This piece carries the wheel of a cart drive module, passes its load to the cart and keeps shoes off the wheel. Datum: the axle, 75 mm above the floor; y runs rearward from the module's front.

- Wheel: 150 diameter, y 1 to 48, hollow from behind (101 inside), central boss 40 across to y 31.
- Bearing: 72 x 30.2, from y 31.
- Gear case: 72 spigot, seat at y 64, six M4 on an 86 circle from horizontal, 3 mm dowel straight up, O-ring 75 x 2.
- Cart plate, 90 above the axle: M5 at x/y ±51/13.5, ±67/30, ±68.5/50; M8 at ±50/55.
- Cooling plate, underside 80 above the axle: M5 at x ±63.8, y 72 and 84.
- Plastic housing, 183 wide, from y 62, with foam seals squeezed to 1.3 in front of it and to 1 under the cart plate: M4 screws at x ±61, 49 below the axle.

Loads: 3.9 kN up, 2.35 kN sideways at the floor. Splashes. 1,500 a year.

Guard, bearing seat and mounting face in one piece need a casting, and ductile iron takes knocks and expands like the steel bearing. Sand suits 1,500 a year; the seats and faces are then machined.

The bearing belongs close to the tread's middle, so a conical boss reaches into the hollow wheel. It is 82 mm across in front and 100 mm at its root, which leaves 6.5 mm of iron round the bearing's front end. A 63 mm bore in front forms the shoulder that stops the outer ring.

The arch has an inner radius of 84.5 mm, 9.5 mm clear of the wheel at the mouth, and 1.5° of draft. It stays open below, so the wheel reaches the floor. The load goes from the boss back into the 8 mm rear wall, and up through it into the top face.

Behind the seam, a step 3.3 mm high leaves 1.3 mm for the foam seal and locates the housing with its last 2 mm. Its top stays 1 mm below the cart plate, for the seal there. Two lugs, flared at the root, carry the cooling plate. The O-ring groove is cut in the rear face, 1.5 mm deep for a 2 mm cord.

CAD program (build123d, mm):

```python
"""Frame. z runs up from the floor, so the axle lies at z = 75; x = 0 is on the axle, and y is the brief's."""

import math
from build123d import *

WHEEL_D = 150
WHEEL_Y = 1
AXLE_Z = WHEEL_D / 2
HUB_L = 30
PLATE_Z = 165
FRAME_SCREWS = [(51, 13.5), (67, 30), (68.5, 50)]
FRAME_FIXING = (50, 55)
GASKET_GAP = 1
JOINT_Y = 62
END_Y = 280
FLANK_NOSE, FLANK_JOINT, FLANK_END = (90, AXLE_Z, 90), (91.5, 73.5, 97), (81.5, 64.5, 110)  # half width, its height, radius
FLANK_TUCK = (2.5, 8)  # acts only behind y 183, beyond this part
BLEND_R = 30
SHOULDER_R = 10
NOSE_R = 3
CHINE_R = 14  # lower edges; the housing carries on with the same radius
FLOOR_Z, FLOOR_DRAFT = 19, 1  # underside
FRAME_CHEEKS = [(NOSE_R, 65.3), (22, 72), (42, 75.8), (JOINT_Y, 77.4)]
SEAM = [(103, 12), (156, 72), (183, 124)]
WALL = 3
JOINT_GAP = 1.3
FOOT = (61, 26)
ARCH_R, WELL_Y, WELL_DRAFT, WELL_FILLET = 84.5, 56, 1.5, 3
PAD_Y, PAD_Z, PAD_STEP = 7, 138, 2
TIP_Z, HEEL_Z, TIP_R = 38, 36.5, 3
NOSE_Y, BOSS_D, SHOULDER_BORE = 26, (82, 100), 63  # bearing boss inside the wheel
LUG_X, LUG_END, LUG_W, LUG_FOOT, LUG_SCREWS = 63.8, 90, (11, 9.6), (131, 137), (72, 84)  # two lugs carry the cooling plate (SPREADER): width and underside at root and tip
SPIGOT_H, SPIGOT_INSET, BORE_LEAD = 2, WALL + 0.3, 0.5  # rear face
M5_DEEP, M8_DEEP, M4_DEEP = (12.5, 16), (13, 17), (12, 15)  # depth of thread and drill
MAIN_BEARING = (30, 72, 30.2)
PRESS = 0.02
REAM_STOCK = 0.2
SEAT_SPARE = 0.6
BOLT_ANGLES = range(0, 360, 60)
CASE_BOLT_R = 43
FRAME_DOWEL, FRAME_DOWEL_AT, DOWEL_SEAT = (3, 10), (CASE_BOLT_R, 270), 6  # it only clocks the gear case; the screws' grip carries the ring gear's torque
O_RING, O_GROOVE = (75, 2), (2.5, 1.5)  # bore and cord; width and depth of its groove in the frame
SPREADER_T = 10
BEARING_Y = WHEEL_Y + HUB_L
SEAM_Y, REAR_Y = SEAM[2][0], JOINT_Y + SPIGOT_H
TAP_DRILL = {3: 2.5, 4: 3.3, 5: 4.2, 8: 6.8}
CLEARANCE = {3: 3.4, 4: 4.5, 5: 5.5, 8: 9}


def across(y):
    """The plane across the axle at y, with the product's x and z as its x and y."""
    return Plane.XZ.offset(-y)


def polar(r, angle, centre=(0, 0)):
    return centre[0] + r * math.cos(math.radians(angle)), centre[1] + r * math.sin(math.radians(angle))


def toward(a, b, length):
    k = length / math.dist(a, b)
    return a[0] + k * (b[0] - a[0]), a[1] + k * (b[1] - a[1])


def both_sides(*points):
    return [(side * x, y) for x, y in points for side in (1, -1)]


def broken(outline):
    """Radius and z of each corner of a turned outline, with its chamfers."""
    corners, points = [(p[0] / 2, p[1]) for p in outline], []
    for k, (corner, p) in enumerate(zip(corners, outline)):
        points += [toward(corner, corners[k - 1], p[2]), toward(corner, corners[(k + 1) % len(corners)], p[2])] if len(p) > 2 else [corner]
    return points


def half_section(outline):
    with BuildSketch(Plane.XZ) as sketch:
        Polygon(*broken(outline), align=None)
    return sketch.sketch


def blind_thread(d, deep):
    """A tapped hole that runs down from z = 0, with the drill's point."""
    thread, drill = deep
    with BuildPart() as hole:
        revolve(half_section([(0, 0), (d, 0), (d, -thread), (TAP_DRILL[d], -thread), (TAP_DRILL[d], -drill), (0, -drill - 0.18 * TAP_DRILL[d])]), Axis.Z)
    return hole.part


def blind_seat(d, deep):
    """A reamed hole for a pin that runs down from z = 0, with the end of its drilled hole."""
    drill = d - REAM_STOCK
    with BuildPart() as hole:
        revolve(half_section([(0, 0), (d - PRESS, 0), (d - PRESS, -deep), (drill, -deep), (drill, -deep - SEAT_SPARE), (0, -deep - SEAT_SPARE - 0.18 * drill)]), Axis.Z)
    return hole.part


def flank(y):
    """Centre and radius of the flank's arc at y."""
    a, b, k = (FLANK_NOSE, FLANK_JOINT, y / JOINT_Y) if y < JOINT_Y else (FLANK_JOINT, FLANK_END, (y - JOINT_Y) / (END_Y - JOINT_Y))
    x, z, r = (p + k * (q - p) for p, q in zip(a, b))
    tuck = (max(0, y - SEAM_Y) / (END_Y - SEAM_Y)) ** 2
    return (x - r - tuck * FLANK_TUCK[0], z - tuck * FLANK_TUCK[1]), r


def floor_at(y):
    return FLOOR_Z + abs(y - JOINT_Y) * math.tan(math.radians(FLOOR_DRAFT * (1.2 if y < JOINT_Y else 0.7)))


def body_section(y, floor, inset=0.0, cheek=None, top=PLATE_Z, roof=None):
    """The body's outline at y: a flat floor, round chines, arched flanks, and either upright cheeks under the plate or a crowned roof."""
    centre, r = flank(y)
    chine = (centre[0] + math.sqrt((r - CHINE_R) ** 2 - (floor + CHINE_R - centre[1]) ** 2), floor + CHINE_R)
    low, left = toward(centre, chine, r - inset), lambda p: (-p[0], p[1])
    side = [((chine[0], floor + inset), low, inset - CHINE_R)]
    if roof:
        crown, a, b = (0, roof[0] - roof[1]), r - SHOULDER_R, roof[1] - SHOULDER_R
        d = math.dist(crown, centre)
        shoulder = polar(b, math.degrees(math.atan2(centre[1] - crown[1], centre[0]) - math.acos((b * b + d * d - a * a) / (2 * b * d))), crown)
        high, eave = toward(centre, shoulder, r - inset), toward(crown, shoulder, roof[1] - inset)
        side += [(low, high, inset - r), (high, eave, inset - SHOULDER_R)]
        lid = (eave, left(eave), inset - roof[1])
    else:
        blend = (cheek + BLEND_R, centre[1] + math.sqrt((r + BLEND_R) ** 2 - (cheek + BLEND_R - centre[0]) ** 2))
        high, neck, corner = toward(centre, blend, r - inset), (cheek - inset, blend[1]), (cheek - inset, top)
        side += [(low, high, inset - r), (high, neck, BLEND_R + inset), (neck, corner, 0)]
        lid = (corner, left(corner), 0)
    with BuildLine() as outline:
        for a, b, radius in [*side, lid, *((left(b), left(a), radius) for a, b, radius in side[::-1]), (left(side[0][0]), side[0][0], 0)]:
            RadiusArc(a, b, radius) if radius else Line(a, b)
    return across(y) * Face(Wire(outline.edges()))


def rounding(section, radius, way):
    """Sections that round an end off: section(inset) moved along the axle through a quarter turn."""
    return [Pos(0, way * radius * math.sin(t), 0) * section(radius * (1 - math.cos(t))) for t in (k * math.pi / 10 for k in range(6))]


def joint_section(inset, top=PLATE_Z):
    return body_section(JOINT_Y, FLOOR_Z, inset, FRAME_CHEEKS[-1][1], top)


def frame_casting(top=lambda y: PLATE_Z):
    """Guard, back wall and bearing boss as the sand shapes them; top gives the height of the top face along y."""
    lean = WELL_Y * math.tan(math.radians(WELL_DRAFT))
    with BuildPart() as casting:
        loft([body_section(y, floor_at(y), 0, cheek, top(y)) for y, cheek in FRAME_CHEEKS])
        loft(rounding(lambda inset: body_section(NOSE_R, floor_at(NOSE_R), inset, FRAME_CHEEKS[0][1], top(NOSE_R) - (top(JOINT_Y) > PLATE_Z) * inset / 5), NOSE_R, -1))
        with BuildSketch(Plane.XY.offset(AXLE_Z)) as well:
            Polygon((0, -1), (ARCH_R, -1), (ARCH_R - lean, WELL_Y), (BOSS_D[1] / 2, WELL_Y), (BOSS_D[0] / 2, NOSE_Y), (0, NOSE_Y), align=None)
            fillet(well.vertices().group_by(Axis.Y)[-1], WELL_FILLET)
        revolve(axis=Axis((0, 0, AXLE_Z), (0, 1, 0)), mode=Mode.SUBTRACT)
        with BuildPart():  # pad inside the crown of the arch
            with BuildSketch(Plane.XY.offset(AXLE_Z)):
                Polygon((ARCH_R - PAD_STEP, PAD_Y), (ARCH_R + 2, PAD_Y), (ARCH_R + 2, WELL_Y + 1), (ARCH_R - PAD_STEP - lean, WELL_Y + 1), align=None)
            revolve(axis=Axis((0, 0, AXLE_Z), (0, 1, 0)))
            split(bisect_by=Plane((0, PAD_Y, PAD_Z)).rotated((-WELL_DRAFT, 0, 0)))
        with BuildSketch(Plane.YZ.offset(AXLE_Z), Plane.YZ.offset(-AXLE_Z)) as under:  # lower ends of the guard
            Polygon((-5, 0), (WELL_Y, 0), (WELL_Y, HEEL_Z), (-0.1, TIP_Z), (-0.1, AXLE_Z), (-5, AXLE_Z), align=None)
            fillet(under.vertices().sort_by_distance((0, TIP_Z, 0))[0], TIP_R)
        extrude(amount=AXLE_Z / 3, both=True, mode=Mode.SUBTRACT)
    return casting.part


def frame_lugs(stock=0.0):
    """Two lugs on the rear face, flared at the root; stock raises their tops, with draft."""
    rows = [(REAR_Y, LUG_W[0] + 4, LUG_FOOT[0] - 2), (REAR_Y + 2, LUG_W[0], LUG_FOOT[0]), (LUG_END, LUG_W[1], LUG_FOOT[1])]
    with BuildPart() as lugs:
        for side in (1, -1):
            for y, width, foot in rows:
                with BuildSketch(across(y)):
                    with Locations((side * LUG_X, foot)):
                        Rectangle(width, PLATE_Z - SPREADER_T - foot + stock * (1 + (LUG_END - y) / 80), align=(Align.CENTER, Align.MIN))
            loft(ruled=True)
    return lugs.part


def lug_screws():
    return both_sides(*((LUG_X, y) for y in LUG_SCREWS))


def on_axle(y, r=0, angle=0, spin=0):
    """A piece's z along the axle at y, r off the axle; angle 270 is straight up."""
    return Location((0, y, AXLE_Z), (-90, 0, 0)) * Rot(0, 0, angle) * Pos(r, 0, 0) * Rot(0, 0, spin)


with BuildPart() as frame:
    add(frame_casting())
    split(bisect_by=across(JOINT_Y - JOINT_GAP))
    extrude(Pos(0, -JOINT_GAP, 0) * joint_section(SPIGOT_INSET, PLATE_Z - GASKET_GAP), JOINT_GAP + SPIGOT_H, dir=(0, 1, 0))
    add(frame_lugs())
    with BuildSketch(Plane.XY.offset(AXLE_Z)):
        Polygon(*broken([(0, NOSE_Y), (SHOULDER_BORE, NOSE_Y), (SHOULDER_BORE, BEARING_Y), (MAIN_BEARING[1], BEARING_Y), (MAIN_BEARING[1], REAR_Y - BORE_LEAD),
                         (MAIN_BEARING[1] + 2 * BORE_LEAD, REAR_Y), (0, REAR_Y)]), align=None)
    revolve(axis=Axis((0, 0, AXLE_Z), (0, 1, 0)), mode=Mode.SUBTRACT)
    with BuildSketch(across(REAR_Y)):
        with Locations((0, AXLE_Z)):
            Circle((sum(O_RING) + O_GROOVE[0]) / 2)
            Circle((sum(O_RING) - O_GROOVE[0]) / 2, mode=Mode.SUBTRACT)
    extrude(amount=O_GROOVE[1], mode=Mode.SUBTRACT)
    with Locations([on_axle(REAR_Y, CASE_BOLT_R, angle) for angle in BOLT_ANGLES]):
        add(blind_thread(4, M4_DEEP), mode=Mode.SUBTRACT)
    with Locations(on_axle(REAR_Y, *FRAME_DOWEL_AT)):
        add(blind_seat(FRAME_DOWEL[0], DOWEL_SEAT), mode=Mode.SUBTRACT)
    with Locations([(x, y, PLATE_Z - SPREADER_T) for x, y in lug_screws()]):
        add(blind_thread(5, M5_DEEP), mode=Mode.SUBTRACT)
    with Locations(Plane.XY.offset(PLATE_Z)):
        with Locations(both_sides(*FRAME_SCREWS)):
            add(blind_thread(5, M5_DEEP), mode=Mode.SUBTRACT)
        with Locations(both_sides(FRAME_FIXING)):
            add(blind_thread(8, M8_DEEP), mode=Mode.SUBTRACT)
    with BuildSketch(across(REAR_Y)):
        with Locations(both_sides(FOOT)):
            Circle(CLEARANCE[4] / 2)
    extrude(amount=REAR_Y - WELL_Y, mode=Mode.SUBTRACT)

result = frame.part
```
